- Keeps rain and snow out of a parcel locker on a vehicle.
- Datum: the door's outer face. The frame's flat face lies 20 behind it. The shut door's folded edges end 16 behind it, in a lip 8 wide.
- The door is 365 wide and 387 high. The lip runs along its top, bottom and free edge.
- The hinge, 366 high and centred, has a seal of its own.
- A recipient shuts the door with one hand: the seal may ask for about 50 N at the free edge.
- Service from -15 to 35 °C.
- 300 a year.

Between lip and frame there are 4 mm. Soft EPDM foam 6 thick is squeezed by a third there, which takes up small errors in the door's folds.

The seal is a flat C, cut in one piece from sheet, so it has no joints at the corners where water would enter. Its band is 8 wide like the lip. It runs along the top, the free edge and the bottom. The fourth side stays open for the hinge.

The hinge's own seal stops with the hinge, so a band of 8 all the way would leave a gap of 2.5 between each run and the hinge, and let rain in. Both runs are therefore 3 wider toward the hinge over their first 30, and press on its ends by 0.5.

The hollow between the door's lip and its skin is open there too, and a seal on the frame can't close it. The door's designer is asked to bond a plug of the same foam, 20 long, 10 high and 14 deep, into the hollow at each end of the hinge, starting 10 from the hinged edge.

Nor can the seal alone keep rain out at the door's two free corners. The top and bottom folds stop 9 short of the free edge's fold, and leave an opening of 9 by 13 into the same hollow, past the seal. The same plug is asked for in each of these corners, with its end against the free edge's fold. Until the door has all four plugs, rain still gets in past the seal.

At a third's squeeze the foam presses back with about 8 kPa. Over the 8,760 mm² along the lip that is at most 70 N; the wider ends lie beyond the lip, next to the hinge, and add almost nothing. The hinge bears half the share of the top and bottom runs, so the free edge needs a little under 50 N. Away from the hinge's ends, a wider band would lie outside the lip's reach and seal no better.

The part in CadQuery (millimetres):

```python
"""Door seal."""

import cadquery as cq

COLUMN = 370
ROW = 390
DOOR_GAP = 5
ROW_GAP = 3
DOOR_W, DOOR_H = COLUMN - DOOR_GAP, ROW - ROW_GAP
DOOR_LIP = 8
SEAL_T = 6
POST_N = -20
HINGE_END_L, HINGE_END_W = 30, 3  # both runs start wider, and press on the hinge's ends by 0.5

u, v, band = DOOR_W, DOOR_H / 2, DOOR_LIP
end, reach = 3 + HINGE_END_L, v - band - HINGE_END_W
seal = (
    cq.Workplane("XY")
    .workplane(offset=POST_N)
    .polyline([(3, -v), (u, -v), (u, v), (3, v), (3, reach), (end, reach), (end, v - band), (u - band, v - band),
               (u - band, band - v), (end, band - v), (end, -reach), (3, -reach)])
    .close()
    .extrude(SEAL_T)
    .edges("|Z")
    .filter(lambda e: e.Center().x > u - band - 1)
    .fillet(2)
)

result = seal
```
